Design the side disc of a reel for stamped terminal strip. Two of these discs and an ABS core tube, 200 mm outside and 188 mm inside, are joined into one reel. The strip is wound on the core with paper between the turns, up to 500 mm across.

The reel slides onto a 30 mm hub and turns it by a 6 mm pin that stands 22 mm from the axis and reaches 5 mm into the disc. As the paper is wound off, it pulls the reel round. It goes onto a 25 mm hub of its own, which stands 288.6 mm from the reel's axis and runs past the rims of both discs. The drag on the pin is 0.45 N m. A full reel may weigh 10 kg and is lifted on by one person. The operator wants to see from the side how much strip is left. Neighbouring reels are 602 mm apart between centres. The discs are used indoors, and 96 are needed a year.

Two discs of 540 mm stand 20 mm proud of a full coil and still leave 62 mm between neighbouring reels. The paper's hub is nearer: it clears the rims by 6 mm, so the discs can hardly be larger. I rout them from 5 mm ABS sheet, as a laser would melt the edges and give off hydrogen cyanide. A 4 mm cutter leaves a radius of 2 mm in the windows' corners, which are drawn sharp; that does no harm. The sheet is thick enough for the pin's full reach, and ABS cements well to a core of the same plastic. At 96 a year a mould this large would not pay.

Four windows between radii of 124 and 210 mm show the coil as it shrinks from 420 to 248 mm across. They stay full over the first third of the strip, and when they look empty a tenth is left. Four smaller ones, from 50 to 82 mm, lie inside the core and only save weight. Together they bring the disc from about 1.2 to 0.9 kg. A ring from 82 to 124 mm stays whole, so the core is cemented all round.

The bore is 30.3 mm and the pin hole 6.3 mm, loose enough to slide on by hand. Both discs have the pin hole, so there is only one part to stock.

The model, in build123d:

```python
"""Reel flange."""

from math import cos, radians, sin
from build123d import *

UP = (0, 0, 1)
RIGHT = (1, 0, 0)
BACK = (0, 1, 0)
CUT = Mode.SUBTRACT
REEL_D = 540
REEL_T = 5
REEL_WINDOWS, WINDOW_ANGLE = [(124, 210, 45), (50, 82, 0)], 45  # inner radius, outer radius, first angle
REEL_BORE = 30
DRIVE_PIN = (6, 16, 22)  # diameter, length, radius from the spindle


def facing(at, way, x_dir=None):
    """The place at a point whose z points along way."""
    return Location(Plane(at, x_dir=x_dir or (BACK if abs(tuple(way)[0]) > 0.9 else RIGHT), z_dir=way))


def polar(radius, angle):
    return radius * cos(radians(angle)), radius * sin(radians(angle))


def boss(d, length, way, *points, mode=Mode.ADD):
    """Cylinders that start at the points and run along way."""
    with Locations(*[facing(at, way) for at in points]):
        Cylinder(d / 2, length, align=(Align.CENTER, Align.CENTER, Align.MIN), mode=mode)


def bore(d, depth, way, *points):
    boss(d, depth, way, *points, mode=CUT)


with BuildPart() as piece:
    with BuildSketch():
        Circle(REEL_D / 2)
        Circle(REEL_BORE / 2 + 0.15, mode=CUT)
        for inner, outer, first in REEL_WINDOWS:
            for middle in range(first, 360, 90):
                a, b = middle - WINDOW_ANGLE / 2, middle + WINDOW_ANGLE / 2
                with BuildLine():
                    for radius in (inner, outer):
                        CenterArc((0, 0), radius, a, WINDOW_ANGLE)
                    for angle in (a, b):
                        Line(polar(inner, angle), polar(outer, angle))
                make_face(mode=CUT)
    extrude(amount=REEL_T)
    bore(DRIVE_PIN[0] + 0.3, REEL_T, UP, (DRIVE_PIN[2], 0, 0))

result = piece.part
```
